A slim piston rod is wanted for the inner drive of a gripper, 300 a year. It runs through a hollow rod and a chamber wall, and swings two levers at its front end. Datum: the front end, z rearward, rod fully forward.

- Lever ends: 5.9 mm across, two opposite, at z = 7 and 6 mm from the axis. They are cut off flat, and reach in to 4.5 mm from the axis.
- Bushes: 18.00 mm bore once fitted, at z = 14.5 to 20.5 and 66 to 72. Running play 0.06 mm.
- The rod goes in from the front, rear end first, through two O-rings.
- Piston: front face at z = 78.15, with a seat 12 mm in diameter and 4 mm deep. A 12 x 1.5 mm O-ring, in a groove 14.4 mm across and 2 mm deep at the seat's mouth, seals on the rod's end. An M6 screw from behind reaches 9.5 mm past the seat's floor. Only the front end can be reached to hold the rod while it is tightened.

Stroke is 4.3 mm. Air at 7 bar pushes with 563 N and pulls with 385 N, possibly all on one lever. The air is not oiled.

When the rod pulls, its whole force passes through the neck at the lever groove. The groove is 6 mm wide with a floor of 8.5 mm diameter, behind a 4 mm head. With 385 N on one lever, 6 mm off the axis, bending gives 38 MPa and tension 7 MPa.

That is low, so wear decides the material: stainless 420, turned from both ends, hardened throughout to about 50 HRC before grinding. The levers rub on both walls of the groove: on the head when the rod pulls, and on the rear wall when it pushes with up to 563 N. The shank is ground to 17.94 mm for the bushes.

The rear shoulder has a 20° lead-in, which opens the two O-rings without cutting them. Behind it a stub of 11.96 mm centres the piston. The stub's end, at z = 82.15, seats on the piston's floor, while the shoulder stays 0.1 mm clear, so only one face sets the piston's position. The M6 thread is 11.5 mm deep. A slot in the front end, 2.5 mm wide and 1.5 mm deep, takes a driver to hold the rod.

The part in build123d (millimetres):

```python
"""Rod B, the inner rod: its front end is at z = 0, and z runs rearward.

PIVOT_Z, TIP_Z and the names that begin with Z_ count from the gripper's front face, 13.85 ahead of the rod.

"A" marks the hollow rod around it, with that rod's own levers and jaws; "B" marks this rod's.
"""

import math
from build123d import *

PLATE_T = 18
HOUSING_L = 36
MIDDLE_L = 32
EDGE, LEAD = 0.3, 0.5  # broken edges, lead-in chamfers
Z_HOUSING = PLATE_T
Z_MIDDLE = Z_HOUSING + HOUSING_L
TRAVEL = {"A": 5, "B": 4.5}  # of each jaw
PIVOT_Z = {"A": 40, "B": 23}
PIN_PLAY = 0.04
IN_ARM = {"A": 15, "B": 16}
TIP_Z = 5  # where the levers bear in the jaws
GROOVE_W, GROOVE_FILLET, TIP_PLAY = 6, 0.5, 0.1
OUT_ARM = {k: PIVOT_Z[k] - TIP_Z for k in "AB"}
RATIO = {k: OUT_ARM[k] / IN_ARM[k] for k in "AB"}
LOST = {k: (TIP_PLAY + PIN_PLAY) * (1 + RATIO[k]) for k in "AB"}  # what the play at heel, pin and toe costs a jaw
STROKE = {k: math.ceil(20 * (TRAVEL[k] + LOST[k]) / RATIO[k]) / 20 for k in "AB"}  # 2.35 and 4.3
ROD = {"A": 32, "B": 18}
RUN = {"A": 0.03, "B": 0.06}  # of each rod in its bushes, on diameter
PILOT = 0.04
SPIGOT_L = {"A": 13, "B": 6}
HEAD_L = {"A": 7.5, "B": 4}  # the collar ahead of the groove; that of rod A is its front journal
GROOVE_D = {"A": 24.5, "B": 8.5}
STUB_D, STUB_L, STUB_GAP = 12, 4, 0.1  # rod B's end in its piston
DRIVER_W, DRIVER_DEPTH = 2.5, 1.5  # holds rod B while its screw is tightened
HOUSING_END, MIDDLE_END = HOUSING_L + SPIGOT_L["A"], MIDDLE_L + SPIGOT_L["B"]
Z_PISTON = {"A": Z_HOUSING + HOUSING_END, "B": Z_MIDDLE + MIDDLE_END}
Z_ROD = {k: PIVOT_Z[k] - STROKE[k] / 2 - GROOVE_W / 2 - HEAD_L[k] for k in "AB"}
ROD_L = {k: Z_PISTON[k] - Z_ROD[k] for k in "AB"}
SEAL_LEAD = (0.5, 1.4)  # 20 degree lead-in, across and along
PITCH = {4: 0.7, 5: 0.8, 6: 1}
CLEARANCE = {4: 4.5, 5: 5.5, 6: 6.6}
PISTON_SCREW = 6
PISTON_SCREW_DEPTH = 11.5
POINT = 140  # the drills' point angle
UP = (Align.CENTER, Align.CENTER, Align.MIN)


def drilled(thread, depth):
    """How deep the tap drill goes for a blind thread."""
    return depth + 3 * PITCH[thread]


def chamfered(corners):
    """A half section's points. A corner is (r, z), (r, z, chamfer) or (r, z, (across, along))."""
    points = []
    for i, (r, z, *size) in enumerate(corners):
        if not size:
            points.append((r, z))
            continue
        across, along = size[0] if isinstance(size[0], tuple) else (size[0], size[0])
        for r1, z1, *_ in (corners[i - 1], corners[(i + 1) % len(corners)]):
            points.append((r + math.copysign(across, r1 - r), z) if abs(z1 - z) < 1e-6 else (r, z + math.copysign(along, z1 - z)))
    return points


def half_section(corners):
    with BuildSketch(Plane.XZ) as sketch:
        with BuildLine():
            Polyline(chamfered(corners), close=True)
        make_face()
    return sketch.sketch


def tapped_hole(thread, depth, mouth=EDGE, free=0):
    """A blind thread from z = 0 down, after a free length at clearance size."""
    r, core, end = thread / 2, (thread - PITCH[thread]) / 2, drilled(thread, depth)
    slope = 1 / math.tan(math.radians(POINT / 2))
    wide = CLEARANCE[thread] / 2 if free else r
    entry = [(wide, -free), (r, -free - (wide - r) * slope)] if free else []
    with BuildPart() as hole:
        revolve(half_section([(0, 0), (wide + mouth, 0), (wide, -mouth), *entry, (r, -depth), (core, -depth), (core, -end), (0, -end - core * slope)]), Axis.Z)
    return hole.part


def back(z):
    """A face that looks rearward."""
    return lambda x, y: Location((x, y, z))


ROD_R = {k: (ROD[k] - RUN[k]) / 2 for k in "AB"}
ROD_B_END = ROD_L["B"] + STUB_L
ROD_B_OUT = [(ROD_R["B"], 0, LEAD), (ROD_R["B"], ROD_L["B"] - STUB_GAP, SEAL_LEAD), ((STUB_D - PILOT) / 2, ROD_L["B"] - STUB_GAP), ((STUB_D - PILOT) / 2, ROD_B_END, LEAD)]
GROOVE_LEAD = {"A": SEAL_LEAD, "B": (EDGE, EDGE)}  # the rear edge of rod A's groove passes the rod seal


def lever_groove(pair):
    """The groove that takes two levers' heels."""
    rod, root, z0, z1, (across, along) = ROD_R[pair], GROOVE_D[pair] / 2, HEAD_L[pair], HEAD_L[pair] + GROOVE_W, GROOVE_LEAD[pair]
    with BuildSketch(Plane.XZ) as groove:
        with BuildLine():
            Polyline((rod + 1, z0 - EDGE), (rod + 1, z1 + along), (rod, z1 + along), (rod - across, z1), (root, z1), (root, z0), (rod - EDGE, z0), (rod, z0 - EDGE), close=True)
        make_face()
        fillet(groove.vertices().group_by(Axis.X)[0], GROOVE_FILLET)
    return groove.sketch


with BuildPart() as rod:
    revolve(half_section(ROD_B_OUT + [(0, ROD_B_END), (0, 0)]), Axis.Z)
    revolve(lever_groove("B"), Axis.Z, mode=Mode.SUBTRACT)
    Box(DRIVER_W, ROD["B"], DRIVER_DEPTH, align=UP, mode=Mode.SUBTRACT)
    with Locations(back(ROD_B_END)(0, 0)):
        add(tapped_hole(PISTON_SCREW, PISTON_SCREW_DEPTH), mode=Mode.SUBTRACT)

result = rod.part
```
